A battery's lid shows its charge by four lights, and this part brings them to the surface. Unlit, the dots should look dark against the white lid.

The lid's roof is 1.2 mm thick, with four round windows of 1.6 mm, in a row at 5 mm pitch. Take the row's middle, on the roof's underside, as datum. The LEDs sit on a board 3.8 mm below. Ribs on the roof stand 10 mm from the datum at both ends of the row, and another runs alongside, 2.5 mm from its line.

Lid and lens are both moulded. Between the outer windows, 15 mm apart, their spacings can differ by 0.14 mm. Nothing may stand proud, since thumbs press on the lid, and drizzle should not run straight in. We need 70,000 a year.

Four loose plugs would be slow to fit, so one bar carries four pins. It is injection moulded in dark grey translucent polycarbonate, which passes the LEDs' light and looks dark without it.

The pins are 1.2 mm long, as thick as the roof, and end flush. They measure 1.4 mm in the 1.6 mm windows. That 0.2 mm of play covers the 0.14 mm by which the spacings may differ; a close fit would force the outer pins, since the bar is too stiff to stretch.

The bar is 19 × 3 mm and 1.2 mm thick. It stays 0.5 mm clear of the end ribs and 1 mm clear of the one alongside. Its top face is glued under the roof: 57 mm² less the four windows and the rounded corners leaves about 48 mm², which surrounds every window and so closes the play against water.

CAD program (FreeCAD, mm):

```python
"""Gauge lens. The datum, the row's middle on the roof's underside, is at (10, 0, 95.8); the row runs along y, and the pins point up, to the lid's outside."""

import math

import FreeCAD as App
import Part
from FreeCAD import Vector

WALL = 1.2
HEAD_TOP = 97
GAUGE_X = 10
GAUGE_PITCH = 5
GAUGE_D = 1.6
GAUGE_PLAY = 0.2  # of each of the lens's pins in its window
GAUGE_DOTS = [(GAUGE_X, (k - 1.5) * GAUGE_PITCH) for k in range(4)]


def outline(x0, x1, y0, y1, r, z):
    """A rectangle with rounded corners at height z."""
    up = Vector(0, 0, 1)
    return Part.Wire([
        Part.makeLine(Vector(x1, y0 + r, z), Vector(x1, y1 - r, z)),
        Part.makeCircle(r, Vector(x1 - r, y1 - r, z), up, 0, 90),
        Part.makeLine(Vector(x1 - r, y1, z), Vector(x0 + r, y1, z)),
        Part.makeCircle(r, Vector(x0 + r, y1 - r, z), up, 90, 180),
        Part.makeLine(Vector(x0, y1 - r, z), Vector(x0, y0 + r, z)),
        Part.makeCircle(r, Vector(x0 + r, y0 + r, z), up, 180, 270),
        Part.makeLine(Vector(x0 + r, y0, z), Vector(x1 - r, y0, z)),
        Part.makeCircle(r, Vector(x1 - r, y0 + r, z), up, 270, 360),
    ])


def lean(height, angle):
    return abs(height) * math.tan(math.radians(angle))


def rib(x0, x1, y0, y1, root, tip, r, draft=0.5):
    """A block along z with these sizes at its root, narrowing to its tip; r rounds its corners."""
    d = lean(tip - root, draft)
    return Part.makeLoft([
        outline(x0, x1, y0, y1, r, root),
        outline(x0 + d, x1 - d, y0 + d, y1 - d, r - d, tip),
    ], True, True)


def rounded(x, long, wide, r, root, tip):
    """A rib centred on (x, 0)."""
    return rib(x - long / 2, x + long / 2, -wide / 2, wide / 2, root, tip, r)


def make_gauge_lens():
    roof = HEAD_TOP - WALL
    lens = rounded(GAUGE_X, 3, 4 * GAUGE_PITCH - 1, 1, roof, roof - 1.2)
    pins = [Part.makeCylinder((GAUGE_D - GAUGE_PLAY) / 2, WALL, Vector(x, y, roof)) for x, y in GAUGE_DOTS]
    return lens.multiFuse(pins).removeSplitter()


result = make_gauge_lens()
Part.show(result)
```
